Four upright posts, at the corners of a 230 × 184 mm rectangle, carry the upper body of an indoor robot. Each fills the 525 mm between two 6 mm steel foot plates, 60 × 26 mm, and is joined to both for good. Between its ends it passes freely through deck openings of 64 × 30 mm, and beside the front posts a moving arm runs 13 mm from the post's axis. A 100 N sideways push on the robot's head gives each post about 25 N across and up to 260 N along. At 300 robots a year, 1,200 are needed.

Stiffness decides here, since a swaying head looks cheap long before a post yields. Square steel tube, 20 × 20 × 2 mm, has a second moment of about 7,200 mm⁴ with its rounded corners. With both ends held by their feet, 25 N moves it 25 × 525³ / (12 × 210,000 × 7,200) = 0.2 mm. Bending stress stays under 10 MPa.

The 20 mm width leaves 3 mm to the moving arm and 3 mm inside the 26 mm feet on each side for the weld. S235 welds readily. A square end also lines up with the foot by eye and in a simple fixture, which a round tube would not. The piece itself is only sawn square to 525 mm, with no holes; everything that needs a screw is in the feet. It is powder coated after welding, so the joint is covered too.

The part in CadQuery (millimetres):

```python
"""Lower post."""

import cadquery as cq

BASE_Z = 43
BASE_T = 5
BASE_TOP = BASE_Z + BASE_T
TUBE = 20
TUBE_WALL = 2
TUBE_CORNER = 3
FOOT = (60, 26, 6)
WAIST_Z = 585


def post_tube(length):
    bore = TUBE - 2 * TUBE_WALL
    outer = (
        cq.Workplane("XY")
        .rect(TUBE, TUBE)
        .extrude(length)
        .edges("|Z")
        .fillet(TUBE_CORNER)
    )
    inner = (
        cq.Workplane("XY")
        .rect(bore, bore)
        .extrude(length)
        .edges("|Z")
        .fillet(TUBE_CORNER - TUBE_WALL)
    )
    return outer.cut(inner)


LOWER_L = WAIST_Z - BASE_TOP - 2 * FOOT[2]


def make_lower_post():
    return post_tube(LOWER_L)


result = make_lower_post()
```
